Gripper leads plug into a socket behind a window in the side of a robot's forearm. When no gripper is wired, the window needs closing, with something a user can take off without unscrewing anything.

Measure x from the elbow's axis toward the tip, y from the arm's middle plane and z from the bench. The window is 18 wide and 46 high, with 2 mm corners, centred at x = 196, z = 134. The wall is 2.5 mm thick. Its outside stands at y = -29.2 there, leans inward by 0.6° going up, narrows by 1.4° toward the tip, and from about x = 201 follows a nose of 29 mm radius. The socket is 11 mm across at z = 143 and reaches y = -25.5; its bracket's face is at y = -21.5.

Classroom handling, indoors, no other load. Yearly need: 1,000.

Taking it off without screws means a snap fit, so the hatch is one PC-ABS moulding with its hooks moulded on. The plate is 23 by 63 mm and 1.5 mm thick, overlaps the window on all sides, and has a curved back that follows the arm's side and nose. A door-shaped field on it is raised by 0.4 mm.

Two hooks reach through the window's upper and lower edges with 0.1 mm of play, each with a barb behind the wall. The upper hook is 14.6 mm wide and 1.2 mm thick, and its 0.5 mm barb is square and stays put; the lower one is 7 mm wide and 0.6 mm thick, and its 0.4 mm barb slopes at 45°, so that it lets go first. The hooks end at least 2.5 mm short of the socket's bracket.

An opening of 7 by 6.5 mm just above the lower hook lets a fingernail or blade in, with a shallow thumb dimple below. The hooks are short and therefore stiff; snap force and life are to be tested. The upper hook is hung in first; the lower must then bend by its barb less the play at both edges. Made like the upper one, it would bend by 0.3 mm over a length of 3.4 mm. On a rigid plate that would be 1.5 × 1.2 × 0.3 / 3.4² = 4.7% strain, where PC-ABS bears about 2.5% once and 1.5% often, and it would take some 110 N, or 0.0027 mm/N. But the plate bows between the hooks. Its second moment of area is about 13 mm⁴ and its modulus 2,300 MPa, and the window's edges press on the hooks 4.4 and 1 mm from its middle, so it gives 45.8 × (4.4² + 4.4 × 1 + 1²) / (3 × 2,300 × 13) = 0.0126 mm/N. Together that would make 0.3 / 0.0153 = 20 N and 0.8% strain, which the hook would bear. Over the 45° barb, with a friction of 0.3, it would still be a pull of 20 × 1.3 / 0.7 = 37 N: a blade does it, but it is too much for a fingernail. So the lower hook is thinner and narrower, with a lower barb, and bends by 0.2 mm over 3.3 mm. On a rigid plate that would be 1.5 × 0.6 × 0.2 / 3.3² = 1.7% strain, at 0.041 mm/N. With the plate's give it is 0.2 / 0.054 = 3.7 N and 1.3%, and a pull of 3.7 × 1.3 / 0.7 = 7 N, which a fingernail manages. Hatch and window can stray by as much as that 0.2 mm, so the barb's height is set at the mould's first trial, where cutting the steel deeper raises it.

The model, in CadQuery:

```python
"""Hatch. A curved plate with a raised door, a latch opening, a thumb dimple and two hooks."""

import math
import cadquery as cq

LINK = 200
WALL, DRAFT = 2.5, 0.6
HATCH_X, HATCH_Z, HATCH_W, HATCH_H, HATCH_T = 196, 130.5, 23, 63, 1.5
HATCH_WINDOW, HATCH_WINDOW_Z = (18, 46), 134
ROOT, END, BOTTOM, ROOF = 35, 30, 51, 222  # of the forearm: a beam between two radii


def tan(degrees):
    return math.tan(math.radians(degrees))


def beam_outline(root, end, z):
    """Two circles a link apart, and their tangents."""
    turn = math.acos((root - end) / LINK)
    ax, ay = root * math.cos(turn), root * math.sin(turn)
    bx, by = LINK + end * math.cos(turn), end * math.sin(turn)
    return (
        cq.Workplane("XY", origin=(0, 0, z))
        .moveTo(ax, ay)
        .threePointArc((-root, 0), (ax, -ay))
        .lineTo(bx, -by)
        .threePointArc((LINK + end, 0), (bx, by))
        .close()
        .val()
    )


def link_form(inset=0.0):
    """The forearm's solid outside, or what lies inset within it."""
    outlines = []
    for z in (BOTTOM - inset, ROOF + 2):
        narrow = inset + (z - BOTTOM) * tan(DRAFT)
        outlines.append(beam_outline(ROOT - narrow, END - narrow, z))
    return cq.Workplane(obj=cq.Solid.makeLoft(outlines, True))


def block(xs, ys, zs):
    """A box between limits."""
    return cq.Workplane("XY", origin=(min(xs), min(ys), min(zs))).box(
        abs(xs[1] - xs[0]), abs(ys[1] - ys[0]), abs(zs[1] - zs[0]), centered=False
    )


def flank_y(x, z):
    """How far the forearm's -y side stands from its middle."""
    return ROOT - x * (ROOT - END) / LINK - (z - BOTTOM) * tan(DRAFT)


def plate(thick, width, height, z):
    """A rounded rectangle that stands thick over the forearm's outside."""
    return (
        cq.Workplane("XZ", origin=(HATCH_X, 0, z))
        .rect(width, height)
        .extrude(ROOT)
        .edges("|Y")
        .fillet(4 - (HATCH_W - width) / 2)
        .intersect(link_form(-thick))
    )


HOOK_W, HOOK_T, BARB = (14.6, 7), (1.2, 0.6), (0.5, 0.4)  # of the upper hook, and of the lower one, which bends
LATCH_W, LATCH_UP = 7, 1.2  # the latch opening's width, and how far over the lower hook's outer face it begins
HOOK_END = HATCH_X + HOOK_W[0] / 2
HOOKS = [(HATCH_WINDOW_Z + s * (HATCH_WINDOW[1] / 2 - 0.1), s) for s in (1, -1)]  # the outer face, and the way the barb points


def catch_y(z):
    """Where a hook's barb lies behind the cover's wall."""
    return WALL + 0.25 - flank_y(HOOK_END, z)


latch_z = HOOKS[1][0] + LATCH_UP
latch = (HATCH_X - LATCH_W / 2, HATCH_X + LATCH_W / 2)
hatch = (
    plate(HATCH_T, HATCH_W, HATCH_H, HATCH_Z)
    .union(plate(HATCH_T + 0.4, HATCH_W - 2.4, 49, HATCH_Z + 5.8))
    .cut(link_form())
    .cut(block(latch, (-ROOT, 0), (latch_z, latch_z + 6.5)))
    .cut(block(latch, (-ROOT, -flank_y(HATCH_X, latch_z) - HATCH_T + 0.4), (latch_z - 9.5, latch_z - 2.5)))
)
for (z, way), wide, thick, barb in zip(HOOKS, HOOK_W, HOOK_T, BARB):
    root, catch = -flank_y(HATCH_X, z) - 0.8, catch_y(z)
    ramp = barb * (way < 0)  # the lower hook lets go at 45 degrees
    hook = (
        cq.Workplane("YZ", origin=(HATCH_X - wide / 2, 0, 0))
        .polyline([
            (root, z),
            (catch, z),
            (catch + ramp, z + way * barb),
            (catch + 2, z - way * 0.1),
            (catch + 2, z - way * (thick - 0.15)),
            (root, z - way * thick),
        ])
        .close()
        .extrude(wide)
    )
    hatch = hatch.union(hook)

result = hatch
```
